Through a 54 mm round opening in the back of a servo motor, a technician reaches the feedback unit; this part closes that opening. It lies in a recess 3 mm deep and must not stand out of it. Draft widens the opening to 54.4 mm at the recess floor. Measured from the shaft axis, four M3 threads in the recess floor lie on a 66 mm circle, straight up, down and to the sides. Four other screws sit in pockets 8.8 mm across at (±21.2, ±35.6) and must stay free. Leads run 5 mm below the recess floor. Deeper in the housing are leads at up to 480 V, so a metal cover must be earthed through the housing. The closed joint has to keep out dust and splashed water, and it will be opened again during the motor's life. There is no load beyond handling and knocks in transit. Make 10,000 a year.

A die casting in A380 comes out with its seal groove, spigot and countersinks to size, so at 10,000 a year it needs only tumbling and paint. The underside and the countersinks are masked and stay bare, so that the screws and the joint earth the cover to the housing.

The plate is a 63 mm square with 16 mm corners, standing on one corner. The corners reach out to the four M3 screws, while the flat sides pass the other screws' pockets with about 4 mm to spare. It is 3 mm thick, flush with the recess, and the screws are countersunk.

A ring-shaped spigot, 2 mm deep, drops into the opening with 0.4 mm of play a side and centres the plate; it stays clear of the leads. Outside it, a groove 1.15 mm deep takes a 1.5 mm O-ring, squeezed by 23% when metal meets metal. The ring is stretched onto the groove's inner wall, so it stays there when the cover is turned over.

The part in CadQuery (millimetres):

```python
"""Rear cover. z = 0 on the housing's recess; a spigot centres it, and its face takes an O-ring."""

import cadquery as cq

M3_CLEAR = 3.4
DRAFT = 1
COVER, COVER_R, COVER_THICK, COVER_CIRCLE, OPENING = 63, 16, 3, 66, 54  # the encoder passes the opening with its flexure
SUNK_HEAD = 2.24 * 3  # ISO 10642 M3
COVER_SEAL_SEAT = 56.8
CORD_GROOVE = 2
CORD_DEPTH = 1.15


def revolved(corners):
    """Half a section (r, z), revolved about z."""
    return cq.Workplane("XZ").polyline(corners).close().revolve(360, (0, 0, 0), (0, 1, 0))


# A rounded square that stands on a corner, so that it clears the housing's screws.
cover_outline = cq.Sketch().rect(COVER, COVER, angle=45).vertices().fillet(COVER_R)

inner, outer, spigot = COVER_SEAL_SEAT / 2, COVER_SEAL_SEAT / 2 + CORD_GROOVE, OPENING / 2 - 0.2

recess = (
    revolved([(0, 0.8), (spigot - 2.4, 0.8), (spigot - 2, -2), (0, -2)])
    .faces(">Z").edges().fillet(0.8)
)
groove = revolved([(inner - 0.05, 0), (inner + 0.05, CORD_DEPTH), (outer - 0.05, CORD_DEPTH), (outer + 0.05, 0)])

cover = (
    cq.Workplane("XY")
    .placeSketch(cover_outline)
    .extrude(COVER_THICK, taper=DRAFT)
    .faces(">Z").edges().fillet(0.8)
    .union(revolved([(0, 0), (0, -2), (spigot - 0.4, -2), (spigot, 0)]))
    .cut(recess)
    .cut(groove)
    .faces(">Z").workplane(origin=(0, 0, COVER_THICK))
    .polarArray(COVER_CIRCLE / 2, 0, 360, 4)
    .cskHole(M3_CLEAR, SUNK_HEAD, 90)
)

result = cover
```
